This is the tilting knuckle in a robot's wrist. Datum: where the tilt axis crosses the tool axis.

It swings between fork cheeks 64 apart; the fork's back is 54 away. On the left it hangs on a trunnion with a 32 pilot that reaches in to 22 from the datum, with four M3 screws on a 40 circle. On the right a reducer's output, 50 across, meets it 29 out, with six M4 threads on a 22 circle that can only be reached from inside the knuckle. In front it carries another reducer at 29.5: pilot 40, eight M3 on a 55 circle.

Two bevel gears, 24.2 across, mesh at the datum. Two M4 posts stand on the front, 27.5 to the right and ±21 up.

The tilt drive gives 23 N m at its peak. Grease must stay in and drinks out. Quantity: 1,500 a year.

A part that swings in a fork wants to be round about the tilt axis, so I start from a drum: 88 mm across and 62 mm long, turned from 6061-T6 bar. It clears each cheek by 1 mm and the fork's back by 10 mm. No pattern or core is needed, since all the rest is bored from three sides, but for two zero marks, 0.6 mm deep, that are drilled into the top.

From the left come the 32 mm trunnion seat and, behind it, a 31 mm gear room. The room ends in a 6 mm web in front of the tilt reducer. The M4 screws go in through the open trunnion bore, and their heads, 29 mm across the circle, just fit the room. At 4 kN each they hold 6 × 4,000 × 0.12 × 0.011 = 32 N m by friction, above the 23 N m peak.

The front is milled flat at 29.5 mm, with the 40 mm pilot and a 28 mm hole that lets the second bevel gear through. The post threads are 7.5 mm deep and leave only 1.5 mm to the drum's end, which is enough for two light posts. The outside is painted.

CAD program (build123d, mm):

```python
"""Tilt body. From the datum, x runs forward along the tool axis (axis 6), y down, and z to the left along the tilt axis (axis 5)."""

from math import acos, atan2, cos, degrees, dist, radians, sin, tan
from typing import NamedTuple
from build123d import *

ZERO_MARK = (2, 0.6)  # diameter, depth: one on each side of a joint, in line at 0
PITCH = {3: 0.5, 4: 0.7, 5: 0.8, 6: 1, 8: 1.25, 10: 1.5, 12: 1.75, 16: 2}
CLEARANCE = {3: 3.4, 4: 4.5, 5: 5.5, 6: 6.6, 8: 9, 10: 11, 12: 13.5, 16: 17.5}
DRILL_POINT = 140
TILT_R, TILT_HALF, TILT_FRONT = 44, 31, 29.5
TRUNNION = 32
TRUNNION_CIRCLE = 40
BEND_UNIT = (80, 73, 66, 50, 22)  # strain wave unit of axis 5: case, its bolt circle and pilot, output, its bolt circle
TURN_UNIT = (62, 55, 40, 46, 38)  # that of axis 6
SWIVEL_POSTS = [(-27.5, -21), (-27.5, 21)]


def polar(r, angle, about=(0, 0)):
    return about[0] + r * cos(radians(angle)), about[1] + r * sin(radians(angle))


def ring(circle, count, start=0, about=(0, 0)):
    return [polar(circle / 2, start + 360 * k / count, about) for k in range(count)]


def oblong(u, v, r):
    """The corners of a rectangle from u[0] to u[1] and v[0] to v[1]."""
    return [(u[1] - r, v[0] + r, r), (u[1] - r, v[1] - r, r), (u[0] + r, v[1] - r, r), (u[0] + r, v[0] + r, r)]


def sign(value):
    return 1 if value > 0 else -1


def level(axis, height):
    """The plane at a height along "X" (it counts y, z), "Y" (x, z), "Z" (x, y), or over a slanted plane."""
    if isinstance(axis, Plane):
        return axis.offset(height)
    return {"X": Plane.YZ, "Y": Plane.XZ, "Z": Plane.XY}[axis].offset(-height if axis == "Y" else height)


def spot(axis, at, height):
    return level(axis, height).from_local_coords((*at, 0))


def along(axis):
    return spot(axis, (0, 0), 1) - spot(axis, (0, 0), 0)


def facing(axis, at, height, way=1):
    """A place on that plane, with z along the axis or against it."""
    return Plane(spot(axis, at, height), level(axis, 0).x_dir, along(axis) * way).location


def arcs(corners):
    """A band drawn anticlockwise round circles (u, v, r), hollow where r is negative: each circle with the start and sweep of its arc."""
    if len(corners) == 1:
        return [(*corners[0], 0, 360)]
    normals = [degrees(atan2(b[1] - a[1], b[0] - a[0]) - acos((a[2] - b[2]) / dist(a[:2], b[:2]))) for a, b in zip(corners, corners[1:] + corners[:1])]
    return [(u, v, r, normals[k - 1], sign(r) * ((sign(r) * (normals[k] - normals[k - 1])) % 360)) for k, (u, v, r) in enumerate(corners)]


def outline(corners):
    bends = [[polar(r, start + sweep * part, (u, v)) for part in (0, 0.5, 1)] for u, v, r, start, sweep in arcs(corners)]
    with BuildSketch() as sketch:
        if len(corners) == 1:
            with Locations(corners[0][:2]):
                Circle(corners[0][2])
        else:
            with BuildLine():
                for k, bend in enumerate(bends):
                    Line(bends[k - 1][2], bend[0])
                    ThreePointArc(*bend)
            make_face()
    return sketch.sketch


def prism(axis, corners, start, end):
    with BuildPart() as body:
        extrude(level(axis, start) * outline(corners), end - start, dir=along(axis))
    return body.part


def chamfered(profile):
    """The (r, z) corners of a turned profile given as (d, z) or (d, z, chamfer)."""
    points, out = [Vector(p[0] / 2, p[1]) for p in profile], []
    for k, (given, point) in enumerate(zip(profile, points)):
        neighbours = points[k - 1], points[(k + 1) % len(points)]
        out += [point + (n - point).normalized() * given[2] for n in neighbours] if len(given) > 2 else [point]
    return [(p.X, p.Y) for p in out]


def half_section(profile, radius=0):
    with BuildSketch(Plane.XZ) as sketch:
        with BuildLine():
            Polyline(*chamfered(profile), close=True)
        make_face()
        if radius:
            fillet(sketch.vertices().filter_by(lambda v: v.X > 0 and abs(v.Y - profile[0][1]) > 1e-6), radius)
    return sketch.sketch


def turned(profile, radius=0):
    with BuildPart() as body:
        revolve(half_section(profile, radius), Axis.Z)
    return body.part


class Holes(NamedTuple):
    """Holes from the height top to the height floor: "drill", "tap", "ream", "spot" (milled, flat floor), "seat" (finished, with a lead-in)
    or "flare" (the 30 degree lead-in at a seat's far end)."""
    axis: object
    at: list
    d: float
    top: float
    floor: float
    kind: str = "drill"
    fine: float = 0  # the pitch of a fine thread

    def pitch(self):
        return self.fine or PITCH[self.d]

    def places(self):
        return [facing(self.axis, at, self.top, sign(self.top - self.floor)) for at in self.at]

    def drilled(self):
        """The drill's diameter and the depth of its full diameter."""
        depth = abs(self.top - self.floor)
        if self.kind == "tap":
            return round(self.d - self.pitch() + 0.01, 1), depth + 2.5 * self.pitch()
        return (self.d - 0.2, depth + 1) if self.kind == "ream" else (self.d, depth)

    def cutters(self):
        depth, (drill, deep) = abs(self.top - self.floor), self.drilled()
        if self.kind == "flare":
            return [place * turned([(0, 0), (self.d, 0), (self.d + 2 * depth * tan(radians(30)), -depth), (0, -depth)]) for place in self.places()]
        mouth = [(self.d + 1.2, 0), (self.d, -0.6)] if self.kind == "seat" else [(self.d, 0)]
        pilot = [(drill, -depth), (drill, -deep)] if drill < self.d else []
        point = 0 if self.kind in ("seat", "spot") else drill / 2 / tan(radians(DRILL_POINT / 2))
        shape = turned([(0, 0), *mouth, (self.d, -depth), *pilot, (0, -deep - point)])
        return [place * shape for place in self.places()]


class Pocket(NamedTuple):
    """All within an outline is milled away from the height top to the height floor, but for an island."""
    axis: object
    corners: list
    top: float
    floor: float
    island: list = None

    def cutters(self):
        whole = prism(self.axis, self.corners, self.top, self.floor)
        return [whole - prism(self.axis, self.island, self.top, self.floor) if self.island else whole]


def machine(cuts):
    """Takes the named features out of the part that is being built."""
    for cut in cuts.values():
        add(cut.cutters(), mode=Mode.SUBTRACT)


def zero_mark(axis, at, height):
    """It is drilled toward the middle of its link."""
    return Holes(axis, [at], ZERO_MARK[0], height, height - sign(height) * ZERO_MARK[1])


TILT_WEB = 8 - TILT_HALF
TRUNNION_SCREWS = ring(TRUNNION_CIRCLE, 4, 45)
TILT_CUTS = {"trunnion seat": Holes("Z", [(0, 0)], TRUNNION, TILT_HALF, 16, "seat"),
             "trunnion screws": Holes("Z", TRUNNION_SCREWS, 3, TILT_HALF, TILT_HALF - 9, "tap"),
             "gear room": Holes("Z", [(0, 0)], TRUNNION - 1, 16, TILT_WEB, "spot"),
             "output pilot": Holes("Z", [(0, 0)], BEND_UNIT[3], -TILT_HALF, 2 - TILT_HALF, "seat"),
             "output screws": Holes("Z", ring(BEND_UNIT[4], 6), CLEARANCE[4], 2 - TILT_HALF, TILT_WEB + 1),
             "front face": Pocket("X", oblong((-80, 80), (-80, 80), 30), TILT_R, TILT_FRONT),
             "unit pilot": Holes("X", [(0, 0)], TURN_UNIT[2], TILT_FRONT, TILT_FRONT - 2.5, "seat"),
             "gear hole": Holes("X", [(0, 0)], 28, TILT_FRONT - 2.5, 5, "spot"),
             "unit screws": Holes("X", ring(TURN_UNIT[1], 8, 22.5), 3, TILT_FRONT, TILT_FRONT - 7.5, "tap"),
             "swivel posts": Holes("X", [(-z, y) for y, z in SWIVEL_POSTS], 4, TILT_FRONT, TILT_FRONT - 7.5, "tap"),
             "zero mark 5": zero_mark("Y", (0, 5 - TILT_HALF), -TILT_R), "zero mark 6": zero_mark("Y", (0, 0), -TILT_R)}
TILT_DRUM = [(0, -TILT_HALF), (2 * TILT_R, -TILT_HALF, 1.5), (2 * TILT_R, TILT_HALF, 1.5), (0, TILT_HALF)]


def point(place, *local):
    return [round(v, 4) for v in (place * Pos(*local)).position]


with BuildPart() as body:
    revolve(half_section(TILT_DRUM), Axis.Z)
    machine(TILT_CUTS)

result = body.part
```
